A 45 kW motor drive has its three output phases 50 mm apart, but its motor terminals only 25 mm apart. The middle phase runs straight. This conductor joins an outer phase to its terminal.

Datum: the terminal's M6 thread, with z = 0 on its contact face.

- The phase arrives at x = 25, y = 64.5 on a copper sleeve 14 mm across, also at z = 0, with an M6 screw.
- The other outer phase is the mirror image. One part should serve both.
- Current: 90 A, and 99 A for short overloads.
- Plastic walls stand at x = ±11 and end at y = 14. The terminal's body rises at y = -13.5.
- The middle phase's bar has its edge at x = -17.5.
- An earthed pillar, 8 mm across, stands at x = 28, y = 22. Live metal keeps 5.5 mm from it and from other phases.
- An insulating guard lies at x = 39 and z = 18.
- Both ends may be slightly out of place.
- 8,000 a year; air at an estimated 70 °C.

Both contact faces are level, so the bar can stay flat. A flat bar turned over is its own mirror image, and one part fits left and right.

It is 3 mm copper, cut by laser and tinned. At 15 mm wide it has 45 mm², and 90 A makes 2 A/mm². Over a path of some 75 mm that is about 34 µΩ with the copper at 70 °C, or 0.28 W. The width also carries a 14 mm washer.

The shortest route, slanting from hole to hole, would reach x = 13.5 where the plastic wall ends and so hit it at 11. The bar therefore runs straight out of the terminal, shifts 25 mm at 45 degrees, and runs straight again to the sleeve. The mitred corners keep it 15 mm wide throughout. It passes the earthed pillar with more than 9 mm of air, and the middle bar with 10.

The holes are 7 mm for M6, which lets the bar settle between two ends that are fixed separately.

The part in build123d (millimetres):

```python
"""Outer motor bar."""

import math
from build123d import *

HEIGHT = 680
CLEAR = {3: 3.4, 4: 4.5, 5: 5.5, 6: 6.6}  # clearance holes
MODULE_Y = 325
POLE_PITCH = 25
PHASE_PITCH = 50
IGBT_ROWS = 137
AC_Y = MODULE_Y - IGBT_ROWS / 2
BRIDGE_REACH = 10
OUTPUT_Y = AC_Y - BRIDGE_REACH
BAR_W, BAR_T = 15, 3
TERMINAL_Y = 168
LUG_BOLT_Y = 14
BAR_START_Y = TERMINAL_Y + LUG_BOLT_Y


def tan(degrees):
    return math.tan(math.radians(degrees))


def level(z):
    """Sketch plane x, y."""
    return Plane.XY.offset(z)


def discs(plane, points, diameter):
    with BuildSketch(plane) as sketch:
        with Locations(*points):
            Circle(diameter / 2)
    return sketch.sketch


def outline(plane, points, radius=0):
    clockwise = sum((b[0] - a[0]) * (b[1] + a[1]) for a, b in zip(points, [*points[1:], points[0]])) > 0
    with BuildSketch(plane) as sketch:
        Polygon(*(points[::-1] if clockwise else points), align=None)
        if radius:
            fillet(sketch.vertices(), radius)
    return sketch.sketch


def pierce(sketch):
    extrude(sketch, HEIGHT, both=True, mode=Mode.SUBTRACT)


jog = PHASE_PITCH - POLE_PITCH

reach, half = OUTPUT_Y - BAR_START_Y, BAR_W / 2
start, mitre = 24, half * tan(22.5)
right = [(half, start - mitre), (half + jog, start + jog - mitre)] if jog else []
left = [(jog - half, start + jog + mitre), (-half, start + mitre)] if jog else []
with BuildPart() as bar:
    extrude(outline(level(0), [(-half, -9), (half, -9), *right, (jog + half, reach + 9), (jog - half, reach + 9), *left], 2), BAR_T)
    pierce(discs(level(0), [(0, 0), (jog, reach)], CLEAR[6] + 0.4))

result = bar.part
```
